Three motor leads leave the open end of a drone's arm tube, inside the motor housing, where rain can blow in. Something must close the tube round them and keep them from rubbing on its edge.

- Tube: 47.6 mm bore, with a sawn end. The first 12 mm inside are free.
- Leads: 5.5 mm across, in one level row through the tube's axis, 5.7 mm apart.
- The arm vibrates whenever the motor runs. There is no other load.
- A little water may pass, since the tube has a drain.
- 320 a year.

It has to be soft, light and cheap, so it is a foam disc, laser-cut from 6 mm sheet and glued into the tube's end. At 47.2 mm across it slides into the 47.6 mm bore without buckling, and the glue fills the rest.

The leads stand only 0.2 mm apart. Separate holes would leave strips of foam too thin to survive. One slot takes all three instead, 5.5 mm wide and 16.9 mm long, level and centred. Its sides touch every lead and hold the row about 15 mm or more from the tube's edge.

Small gaps stay between the round leads. The drain deals with what comes through them.

The model, in CadQuery:

```python
"""Lead bung. Shuts the tube's outer end against rain, and holds the motor's leads off its edge."""

import cadquery as cq

GLUE_GAP = 0.4  # on the diameter, in sintered and moulded sockets and round raw tube
TUBE_D = 50
TUBE_WALL = 1.2
PHASE_D, PHASE_PITCH, BUNG_T = 5.5, 5.7, 6  # the motor's three leads and the foam round them

bung = (
    cq.Workplane("XY")
    .circle((TUBE_D - GLUE_GAP) / 2 - TUBE_WALL)
    .slot2D(2 * PHASE_PITCH + PHASE_D, PHASE_D, 90)
    .extrude(BUNG_T)
)

result = bung
```
